Each wheel of a pool robot needs a cover over its axle screw. It turns with the wheel, scrapes along pool walls now and then, and comes off with a screwdriver for service. Heights are measured from the wheel's outer rim face, plus being outward.

- The wheel is a dish of 53.2 mm radius. A bead runs round it at -10 mm, with its crest at radius 52.45 mm.
- Six ribs in the dish end at -5 mm.
- The axle screw's head reaches +3.2 mm within 5 mm of the axis.
- A fixed panel beside the wheel starts at radius 54.5 mm.
- The cover may stand out to +12 mm.
- Sun, chlorine and salt.
- 200,000 a year.

The cover snaps into the dish, so no screw head stands where it could scrape the wall. Three fingers, 9 mm wide and about 1.6 mm thick, reach in to the bead, and their barbs catch 0.5 mm behind it. Over some 10 mm of length, that bend strains the root by 1.5 x 1.6 x 0.5 / 10² = 1.2%, which ASA takes. An estimated 25 N frees each finger, and an 8.5 mm notch in the skirt lets the screwdriver in.

The skirt, 52.3 mm in radius, stands on the ribs, so a knock on the wall goes into the wheel and not into the fingers. It clears the fixed panel by about 2 mm.

The face is a 2.4 mm dome that rises to +9 mm and clears the screw by 3.4 mm. It has three channels, three scoops and a shallow disc in the middle. ASA also keeps its colour in the sun.

The part is injection moulded. The fingers widen toward their roots, so the mould halves shut on each other at 3.5 degrees without a slide.

CAD program (build123d, mm):

```python
"""Wheel cover. z points outward, and z = 0 lies 2.5 mm outside the wheel's outer rim face, from which the brief measures."""

import math
from build123d import *

SUB, AND = Mode.SUBTRACT, Mode.INTERSECT
UP = (0, 0, 1)
track_y = 152
wheel_w = 34
cover_r = 52
cover_y = 188.5
cover_rise = 6.5
cover_finger, cover_bead = (9, 1.6), 24  # width and thickness of its snap fingers; height of their bead in the wheel
shut_lean = 3.5  # where one half of a mould shuts on the other


def slope(degrees):
    return math.tan(math.radians(degrees))


def posts(points, way, d, length, draft=0.0, mode=Mode.ADD):
    """Round bosses or holes, d across at each point, that narrow by the draft as they run along the way."""
    low = (Align.CENTER, Align.CENTER, Align.MIN)
    with Locations(*[Plane(p, z_dir=way) for p in points]):
        if draft:
            return Cone(d / 2, d / 2 - length * slope(draft), length, align=low, mode=mode)
        return Cylinder(d / 2, length, align=low, mode=mode)


def outline(points, plane=Plane.XY, rounds=()):
    """rounds: (number of a corner, its radius)"""
    face = Face(Wire.make_polygon(points))
    for k, r in rounds:
        face = face.fillet_2d(r, [face.vertices().sort_by_distance((*points[k], 0))[0]])
    return plane * face


def block(xs, ys, z0, z1, r=0.0, draft=1.0, grow=0.0, plane=Plane.XY, mode=Mode.ADD):
    """A drafted block with round corners: xs by ys, and grow more all round, at z0; narrower by the draft at z1."""
    ends = []
    for z, more in ((z0, grow), (z1, grow - abs(z1 - z0) * slope(draft))):
        size = xs[1] - xs[0] + 2 * more, ys[1] - ys[0] + 2 * more
        face = Face(Wire.make_rect(*size))
        ends.append(plane * Pos(sum(xs) / 2, sum(ys) / 2, z) * (face.fillet_2d(r + more, face.vertices()) if r else face))
    return loft(ends, ruled=True, mode=mode)


def about(centre, size):
    return centre - size / 2, centre + size / 2


def turned(points, mode=Mode.ADD, rounds=()):
    """A half section (r, z) revolved about z."""
    return revolve(outline(points, Plane.XZ, rounds), Axis.Z, mode=mode)


def sharp_corners(body, where=lambda at: True, outside=False):
    """The sharp inside corners of a body, or its outside ones, whose middles lie where the test says."""
    flanks_of = {}
    for face in body.faces():
        for edge in face.edges():
            if where(edge @ 0.5):
                flanks_of.setdefault(edge, []).append((face.normal_at(edge @ 0.5), edge % 0.5))
    turn = lambda first, second: first[0].cross(second[0]).dot(first[1])
    return [edge for edge, both in flanks_of.items() if len(both) == 2 and turn(*both) * (1 if outside else -1) > 0.5]


def level(*zs):
    return lambda at: any(abs(at.Z - z) < 0.01 for z in zs)


def heading_plane(degrees):
    return Plane.XY.rotated((0, 0, degrees))


def cover_face(t):
    """The wheel cover's dome, t below its surface: three channels with three scoops between them."""
    with BuildPart() as dome:
        with BuildSketch(Plane.XZ):
            with BuildLine():
                ThreePointArc((0, cover_rise - t), (26, cover_rise - 1.1 - t), (cover_r - 3 - t / 2, 2 - t))
                Polyline((cover_r - 3 - t / 2, 2 - t), (cover_r - t, -t / 2), (cover_r + 0.2 - t, -5), (0, -5), (0, cover_rise - t))
            make_face()
        revolve(axis=Axis.Z)
        if t:
            fillet(sharp_corners(dome, level(-t / 2), outside=True), t / 2)
        e = 0.55 * t
        channel = [(20 - e, -6 - e), (44 + e, -8 - e), (44 + e, 8 + e), (20 - e, 6 + e)], [(13 - e, -9 - e), (48 + e, -15 - e), (48 + e, 15 + e), (13 - e, 9 + e)]
        scoop = [(32 - e, 0), (33, -19 - e), (37 + e, 0), (33, 19 + e)], [(17 - e, 0), (34, -38 - e), (53 + e, 0), (34, 38 + e)]
        for k in range(3):
            for turn, (floor, mouth) in ((120 * k, channel), (120 * k + 60, scoop)):
                plane = heading_plane(turn)
                loft([outline(floor, plane.offset(0.4 - t)), outline(mouth, plane.offset(cover_rise + 0.5 - t))], ruled=True, mode=SUB)
    return dome.part


cover_foot, cover_barb, cover_slit = track_y + wheel_w - 5 - cover_y, track_y + cover_bead - 0.55 - cover_y, -2.6


def cover_finger_lanes():
    with BuildPart() as lanes:
        with BuildSketch(Plane.XY.offset(cover_barb - 3)):
            with PolarLocations(cover_r, 3):
                Rectangle(8, cover_finger[0])
        extrude(amount=-cover_barb + 2, taper=-shut_lean)
    return lanes.part


def cover_reliefs():
    """Slits beside the three snap fingers, and a notch for the screwdriver that prises the cover off."""
    with BuildPart() as reliefs:
        for heading, width, top in [(120 * k, cover_finger[0] + 4.8, cover_slit) for k in range(3)] + [(-18, 8.5, -1.3)]:
            block((cover_r - 4, cover_r + 2), about(0, width), cover_foot, top, draft=shut_lean, plane=heading_plane(heading))
    return reliefs.part


r, t = cover_r + 0.3, cover_finger[1]
with BuildPart() as fingers:  # each lets go at 25 N
    turned([(r - t - 0.35, cover_slit + 0.5), (r - 0.2, cover_slit + 0.5), (r, cover_barb + 0.65), (r + 0.65, cover_barb), (r + 0.65, cover_barb - 0.4),
            (r - 0.3, cover_barb - 2.2), (r - t, cover_barb - 2.2)])
    add(cover_finger_lanes(), mode=AND)
with BuildPart() as cover:
    add(cover_face(0))
    posts([(0, 0, cover_rise - 0.45)], UP, 22, 1, -30, mode=SUB)  # the centre disc
    add(cover_face(2.4), mode=SUB)
    turned([(cover_r - 2.2, -5), (cover_r + 0.2, -5), (cover_r + 0.3, cover_foot), (cover_r - 2, cover_foot)])  # its skirt stands on the wheel's ribs
    add(cover_reliefs(), mode=SUB)
    add(fingers.part)

result = cover.part
```
